Please design the lower half of the body of a 95 g toy car for cats. Datum: the floor under the car's middle; x rearward, z up, in mm.

The upper half meets it at z = 22, where the outline is 74 long. Keep 3 clear of the floor. Side panels with round ends (centres x ±14.2, radius 12.8, at z = 22) stand at y ±16 to ±19.2.

It carries:
- a roller fork, 8.2 wide, with a crown of radius 8.5 about x -28, z 6.5, and two side barbs
- a flat cell, 32 x 20 x 6, centred at x -3.6, on 0.5 tape
- a steel plate, 9.7 x 20.4 x 4, from x 14.2
- a gear case, 28.6 wide, with its axle at x 17.5, z 18
- a circuit board with its underside at z 20.6

Screws 1.7 x 12 go in at (-25.5, ±9.6) from above and at (28.8, ±6.6) from below. A cat on the roof sends 27 N up through the fork. 200,000 a year, indoors.

Most pieces sit in this shell, so I let all but the fork, the side panels and two screws drop in from above, and mould the shell in ABS with one straight pull. The wall is 2.7 mm, and the belly clears the floor by 3.3 mm.

The fork gets a slot 8.35 mm wide, whose crown takes the 27 N. Windows in the slot's sides give the barbs a sill.

Two lengthwise ribs, 22.4 mm apart between their centres, do three jobs: they flank the cell, cradle the gear case and carry the board's rear. A cross rib keeps the steel plate off the soft cell. The cell's bed is sunk into the floor, which leaves 1.8 mm in the middle and only about 1 mm beside the ribs; that is the thin spot to watch.

The front screws bite 5.7 mm into posts that also carry the board, and two pins locate it. The rear screws go up through wells, so their heads stay hidden in the belly. At nose and tail the joint has a rebate for the upper half's lip.

The part in CadQuery (millimetres):

```python
"""Lower shell."""

import cadquery as cq
from math import cos, radians, sin, sqrt, tan

LENGTH, WIDTH, HEIGHT = 74, 67, 44
SEAM, SEAM_GAP = 22, 0.1  # the level joint of the shells, at the body's widest line
BELLY = 3.3  # floor clearance
FLANK = 19.2  # half the width over the side panels
PANEL_X, PANEL_R = 14.2, 12.8  # centres and radius of a panel's round ends
RIM_R = 13.3  # the shells leave a narrow flat round each panel
ROOF_RUNS, BELLY_RUNS = (22, 24), (15, 20)  # length of the curves toward nose and tail
FULL_ENDS, FULL_ROOF, FULL_BELLY = 0.5, 0.9, 0.93  # share of a half ellipse that spans the width
WALL = 2.7
LEAST_DRAFT, SHUT_OFF = 0.6, 3  # the last where the mould's halves meet each other
LIP_OUT = 1.3
LIP_H = 1.2
FIT = 0.1  # play between mouldings that nest
LEAD_IN = 0.5
FLANGE_IN = 16
FLANGE_OUT = 17
SILL_T, SILL_TOP, SILL_ENDS = 1.35, 13.2, (-14, 22)  # the panels stop on these ribs, which also centre the gear case
AXLE_X, WHEEL_R = 17.5, 18
CASE_TILT = 41
CASE_R, CASE_KNEE = 7.8, 86  # the case is round about the axle up to this angle, and then leaves room for the cell
COVER_CORNERS = ((8, 10.9), (16, 10.9), (27.4, 0), (20.8, -7.3), (12.3, -6.55), (9.3, -7.55))
COVER_OUT = 14.3
ROLLER_X = -28
ROLLER_R = 6.5
FORK_W, FORK_R, FORK_GAP, FORK_EDGE, ROLLER_GAP = 8.2, 8.5, 5.8, 3.5, 0.6
HOOD_END, ARM_TOP = 2, 9.5  # behind the roller's axis the fork goes on as two springy arms
BARB_X = 5.3
BARB_W = 2.2
BARB_Z = 7.2
FORK_PLAY = 0.15
WELL_WALL = 1.15
WELL_END = 7.15
PILOT_D, CLEAR_D, POST_D, WELL_D, GRIP = 1.35, 1.9, 4, 3.7, 5.7
FRONT_SCREWS = ((-25.5, -9.6), (-25.5, 9.6))
REAR_SCREWS, REAR_HEAD, REAR_SEAT = ((28.8, -6.6), (28.8, 6.6)), 18.5, 21  # these go in from the belly
CELL_W = 20
CELL_L = 32
CELL_X = -3.6
CELL_FLOOR = 5.1
TAPE_T = 0.5
TAPE_W = 14
RIB_Y = 11.2
RIB_T = 1.2
WEIGHT_L, WEIGHT_W, WEIGHT_T, WEIGHT_R = 9.7, 20.4, 4, 2
WEIGHT_TIP_W, WEIGHT_SLANT = 8, 38  # its rear narrows with the belly
WEIGHT_FLOOR, WEIGHT_PLAY = 5.8, 0.2
FENCE_X, FENCE_TOP = CELL_X + CELL_L / 2 + 0.4, 9  # this rib keeps it off the cell
WEIGHT_X = FENCE_X + RIB_T + WEIGHT_PLAY
BOARD_Z, BOARD_T = 20.6, 1
BOARD_TOP = BOARD_Z + BOARD_T
BOARD_PILOTS = ((-29.8, -8.4), (-29.8, 8.4))  # two pins of the lower shell locate the board
PEG_D = 1.4


def at(points, solid):
    """Copies of a solid at these points."""
    return cq.Workplane().pushPoints(points).eachpoint(lambda loc: solid.val().moved(loc))


def turned(*points):
    """A round solid about Z from its outline of (radius, z) points."""
    return cq.Workplane("XZ").polyline(points).close().revolve(360, (0, 0, 0), (0, 1, 0))


def post(d, tip, root):
    """A round boss of diameter d at its tip, which thickens toward its root."""
    return turned((0, tip), (d / 2, tip), (d / 2 + abs(root - tip) * tan(radians(LEAST_DRAFT)), root), (0, root))


def bore(d, mouth, floor, lead=0.3, draft=0):
    """A hole with a lead-in chamfer at its mouth; with draft, d holds halfway down."""
    way, taper = 1 if floor > mouth else -1, abs(floor - mouth) / 2 * tan(radians(draft))
    return turned((0, mouth), (d / 2 + taper + lead, mouth), (d / 2 + taper, mouth + way * lead), (d / 2 - taper, floor), (0, floor))


def drafted_box(length, width, height, draft):
    """A box that has this length and width at its foot, and whose sides lean in by the draft."""
    lean = height * tan(radians(draft))

    def section(plane, size):
        return cq.Workplane(plane).polyline(
            [(-size / 2, 0), (size / 2, 0), (size / 2 - lean, height), (lean - size / 2, height)]
        ).close()

    return section("XZ", length).extrude(width, both=True).intersect(section("YZ", width).extrude(length, both=True))


def polar(radius, angle):
    return radius * cos(radians(angle)), radius * sin(radians(angle))


def crown(y, middle, rim, full, depth):
    """How far the skin reaches at y: an elliptic arc from the middle to the rim, set in by depth."""
    rise = (middle - rim) / (1 - sqrt(1 - full ** 2))
    return middle - rise + (rise - depth) * sqrt(1 - (y / (FLANK / full - depth)) ** 2)


def side_outline(y, depth):
    """The body's outline seen from the side at y: four elliptic quarters, a level roof and a level belly."""
    reach = [crown(y, LENGTH / 2, PANEL_X + RIM_R, FULL_ENDS, d) for d in (0, depth)]
    share = (reach[0] - PANEL_X - RIM_R) / (LENGTH / 2 - PANEL_X - RIM_R)
    roof = SEAM + crown(y, HEIGHT - SEAM, RIM_R, FULL_ROOF, depth)
    belly = SEAM - crown(y, SEAM - BELLY, RIM_R, FULL_BELLY, depth)
    (roof_nose, roof_tail), (belly_nose, belly_tail) = [
        [way * (reach[0] - RIM_R - (run - RIM_R) * share) for way, run in zip((-1, 1), runs)]
        for runs in (ROOF_RUNS, BELLY_RUNS)
    ]
    return (
        cq.Workplane("XZ", origin=(0, y, 0))
        .moveTo(belly_tail, belly)
        .ellipseArc(reach[1] - belly_tail, SEAM - belly, 270, 360)
        .ellipseArc(reach[1] - roof_tail, roof - SEAM, 0, 90)
        .lineTo(roof_nose, roof)
        .ellipseArc(reach[1] + roof_nose, roof - SEAM, 90, 180)
        .ellipseArc(reach[1] + belly_nose, SEAM - belly, 180, 270)
        .close()
        .val()
    )


def skin(depth=0):
    """The whole body as one solid, or what lies more than depth under its surface."""
    half = FLANGE_OUT if depth else FLANK
    outlines = [side_outline(half * sin(radians(turn)) / sin(radians(60)), depth) for turn in range(-60, 61, 15)]
    return cq.Workplane(obj=cq.Solid.makeLoft(outlines))


def across(radius, half):
    """The panels' round-ended outline, carried through the body."""
    return cq.Workplane("XZ", origin=(0, 0, SEAM)).slot2D(2 * PANEL_X + 2 * radius, 2 * radius).extrude(half, both=True)


def seam_band(outer, inner, half):
    """The strips along the seam at nose and tail that lie between two depths under the skin."""
    band = cq.Workplane(origin=(0, 0, SEAM))
    for way in (-1, 1):
        arcs = [[(way * crown(y, LENGTH / 2, PANEL_X + RIM_R, FULL_ENDS, depth), y)
                 for y in (half * k / 3 for k in range(-3, 4))] for depth in (outer, inner)]
        band = (
            band.spline(arcs[0])
            .lineTo(*arcs[1][-1])
            .spline(arcs[1][-2::-1], includeCurrent=True)
            .close()
        )
    return band


def belly_wells():
    """The wells in the belly that the two rear screws go up."""
    return at(REAR_SCREWS, post(WELL_D, REAR_HEAD, BELLY))


def drive_frame(side):
    """The frame of one drive (side -1 is the left): X runs up the gear train, Z out along the axle."""
    return cq.Plane(
        origin=(AXLE_X, 0, WHEEL_R),
        xDir=(-cos(radians(CASE_TILT)), 0, sin(radians(CASE_TILT))),
        normal=(0, side, 0),
    )


def case_outline(corners, grow):
    """The outline of one side of the gear case: an arc round the axle, then these corners."""
    knees = [polar(CASE_R, way * CASE_KNEE) for way in (1, -1)]
    outline = (
        cq.Workplane()
        .moveTo(*knees[1])
        .threePointArc((-CASE_R, 0), knees[0])
        .polyline(corners, includeCurrent=True)
        .close()
        .val()
    )
    return outline.fillet2D(2.4, outline.Vertices()).offset2D(grow, "intersection")[0]


def cradle_ribs(y, corners, points):
    """Two lengthwise ribs of this outline, y from the middle, which end on the gear case."""
    root = points[0][1]
    tip = max((z for _, z in points), key=lambda z: abs(z - root))
    half = RIB_T / 2 + abs(tip - root) * tan(radians(LEAST_DRAFT))
    ribs = cq.Workplane("YZ")
    for mid in (-y, y):
        ribs = ribs.polyline([(mid - half, root), (mid + half, root), (mid + RIB_T / 2, tip), (mid - RIB_T / 2, tip)]).close()
    ribs = ribs.extrude(LENGTH / 2, both=True)
    ribs = ribs.intersect(cq.Workplane("XZ").polyline(points).close().extrude(FLANK, both=True))
    case = cq.Workplane(obj=case_outline(corners, FIT / 4)).toPending().extrude(COVER_OUT)
    for side in (-1, 1):
        ribs = ribs.cut(cq.Workplane(obj=case.val().moved(drive_frame(side).location)))
    return ribs


def sills():
    """The ribs between gear case and side panels, with a lead-in for the case."""
    outer, inner = FLANGE_IN - FIT / 2, FLANGE_IN - FIT / 2 - SILL_T
    lean = (SILL_TOP - BELLY) / 2 * tan(radians(LEAST_DRAFT))
    run = (SILL_TOP - BELLY) * tan(radians(SHUT_OFF))
    section = [(inner - 2 * lean, BELLY), (outer + lean, BELLY), (outer - lean, SILL_TOP), (inner + LEAD_IN, SILL_TOP),
               (inner, SILL_TOP - 2 * LEAD_IN)]
    ribs = cq.Workplane("YZ")
    for way in (-1, 1):
        ribs = ribs.polyline([(way * y, z) for y, z in section]).close()
    side = [(SILL_ENDS[0] - run, BELLY), (SILL_ENDS[1] + run, BELLY), (SILL_ENDS[1], SILL_TOP), (SILL_ENDS[0], SILL_TOP)]
    return ribs.extrude(LENGTH / 2, both=True).intersect(
        cq.Workplane("XZ").polyline(side).close().extrude(FLANK, both=True)
    )


def cell_bed():
    """The hollow in the floor: flat under the tape, clear of the cell's edges, and running out toward the rear."""
    edge, front, rear = CELL_W / 2 + 0.4, CELL_X - CELL_L / 2 - 0.2, CELL_X + CELL_L / 2 + 0.4
    half = [(TAPE_W / 2 + 0.5, CELL_FLOOR), (edge, CELL_FLOOR + TAPE_T - 0.15), (edge + 0.3, CELL_FLOOR + 3)]
    side = [(front, BELLY), (rear - 6, BELLY), (rear + 12, BELLY + 6), (front - 0.3, BELLY + 6)]
    return (
        cq.Workplane("YZ")
        .polyline(half + [(-y, z) for y, z in half[::-1]])
        .close()
        .extrude(LENGTH / 2, both=True)
        .intersect(cq.Workplane("XZ").polyline(side).close().extrude(FLANK, both=True))
    )


def weight_outline(z, grow):
    """The outline of the counterweight's hollow at level z, with this play round the weight."""
    width = WEIGHT_W + RIB_T / 2
    front = FENCE_X + RIB_T / 2 + WEIGHT_PLAY
    knee = WEIGHT_X + WEIGHT_L - (width - WEIGHT_TIP_W) / 2 * tan(radians(WEIGHT_SLANT))
    half = [(front, width / 2), (knee, width / 2), (WEIGHT_X + WEIGHT_L, WEIGHT_TIP_W / 2)]
    outline = (
        cq.Workplane(origin=(0, 0, z))
        .polyline([(x, -y) for x, y in half] + half[::-1])
        .close()
        .val()
        .offset2D(grow, "intersection")[0]
    )
    return outline.fillet2D(WEIGHT_R + grow, [v for v in outline.Vertices() if v.Center().x > WEIGHT_X])


def weight_pocket():
    """The counterweight's hollow in the floor. It runs in under the ribs that form its front and its sides."""
    outlines = [weight_outline(WEIGHT_FLOOR + h, WEIGHT_PLAY + h * tan(radians(SHUT_OFF))) for h in (0, WEIGHT_T)]
    return cq.Workplane(obj=cq.Solid.makeLoft(outlines, True))


def fence():
    """The cross rib between cell and counterweight; its foot levels the pocket's floor."""
    rear, lean, edge = FENCE_X + RIB_T, tan(radians(LEAST_DRAFT)), 0.2
    section = [
        (FENCE_X - (FENCE_TOP - BELLY) * lean, BELLY),
        (rear + RIB_T, BELLY),
        (rear + RIB_T, WEIGHT_FLOOR),
        (rear + (FENCE_TOP - WEIGHT_FLOOR) * lean, WEIGHT_FLOOR),
        (rear + edge * lean, FENCE_TOP - edge),
        (rear - edge, FENCE_TOP),
        (FENCE_X + edge, FENCE_TOP),
        (FENCE_X - edge * lean, FENCE_TOP - edge),
    ]
    return cq.Workplane("XZ").polyline(section).close().extrude(RIB_Y, both=True)


def caster_block(width, rear, front=-2 * FORK_R, top=BOARD_Z):
    """A drafted block that has this width at the level of the roller's axis, and reaches there from front to rear."""
    lean = ROLLER_R * tan(radians(LEAST_DRAFT))
    block = drafted_box(rear - front + 2 * lean, width + 2 * lean, top, LEAST_DRAFT)
    return block.translate(((front + rear) / 2, 0, 0))


def arch(radius, width, edge, rear):
    """A wheel arch: round above the roller's axis, with rounded edges and drafted cheeks."""
    half = width / 2 + 0.1
    foot = cq.Workplane().rect(2 * radius, 2 * half).extrude(ROLLER_R).edges("|Z").fillet(edge)
    dome = (
        cq.Workplane(origin=(0, 0, ROLLER_R))
        .moveTo(0, -half)
        .lineTo(radius - edge, -half)
        .tangentArcPoint((edge, edge))
        .lineTo(radius, half - edge)
        .tangentArcPoint((-edge, edge))
        .lineTo(0, half)
        .close()
        .revolve(180, (0, 0, 0), (0, -1, 0))
    )
    return foot.union(dome).intersect(caster_block(width, rear))


def roller_room():
    return arch(ROLLER_R + ROLLER_GAP, FORK_GAP, 2.4, FORK_R)


def fork_outside(play, end):
    """The fork's hood and the block that its arms are cut from. With play it is wider, and still seats on its crown and arms."""
    hood = arch(FORK_R + play / 5, FORK_W + play, FORK_EDGE, HOOD_END + play)
    return hood.union(caster_block(FORK_W + play, end, 0, ARM_TOP + play / 5))


def caster_well():
    """The slot in the nose, whose walls shut the roller's pin in."""
    return fork_outside(FORK_PLAY, WELL_END).union(roller_room())


def well_wall():
    width, rear = FORK_W + FORK_PLAY + 2 * WELL_WALL, WELL_END + WELL_WALL
    wall = arch(FORK_R + WELL_WALL, width, FORK_EDGE + WELL_WALL, rear)
    return wall.union(caster_block(width, rear, 0, ARM_TOP + FORK_PLAY + WELL_WALL))


def barb_windows():
    """The windows in the well's sides, on whose sills the fork's barbs catch."""
    places = [(BARB_X - FIT, way * (FORK_W / 2 + WELL_WALL), BARB_Z - FIT) for way in (-1, 1)]
    return at(places, drafted_box(BARB_W + 0.6, 2 * WELL_WALL, FORK_R, -SHUT_OFF))


peg = turned((0, BOARD_Z), (PEG_D / 2, BOARD_Z), (PEG_D / 2, BOARD_TOP), (PEG_D / 2 - 0.4, BOARD_TOP + 0.8), (0, BOARD_TOP + 0.8))
fittings = (
    well_wall().translate((ROLLER_X, 0, 0))
    .union(at(FRONT_SCREWS, post(POST_D, BOARD_Z, BELLY)))
    .union(at(BOARD_PILOTS, post(PEG_D + 0.8, BOARD_Z, BELLY)))
    .union(at(BOARD_PILOTS, peg))
    .union(at(REAR_SCREWS, post(WELL_D + 2, REAR_SEAT, BELLY)))
    # These ribs flank the cell, cradle the gear case and carry the board's rear.
    .union(cradle_ribs(RIB_Y, COVER_CORNERS, [(-15, BELLY), (26.6, BELLY), (26.4, 17), (-5, 17), (-7.7, BOARD_Z), (-10.2, BOARD_Z), (-14.8, 12)]))
    .union(sills())
    .union(fence())
    .intersect(skin(0.8))
)
shell = (
    skin()
    .cut(skin(WALL))
    .intersect(cq.Workplane().box(2 * LENGTH, WIDTH, SEAM - SEAM_GAP / 2, centered=(True, True, False)))
    .cut(across(PANEL_R + FIT, WIDTH))
    .cut(seam_band(LIP_OUT - FIT, 3, FLANGE_IN - 1.8).extrude(-(LIP_H + FIT)))
    .cut(cell_bed())
    .cut(weight_pocket())
    .union(fittings)
    .cut(caster_well().translate((ROLLER_X, 0, 0)))
    .cut(barb_windows().translate((ROLLER_X, 0, 0)))
    .cut(belly_wells())
    .cut(at(FRONT_SCREWS, bore(PILOT_D, BOARD_Z, BOARD_Z - GRIP - 3.5, draft=LEAST_DRAFT)))
    .cut(at(REAR_SCREWS, bore(CLEAR_D, REAR_HEAD, REAR_SEAT, 0.2)))
)

result = shell
```
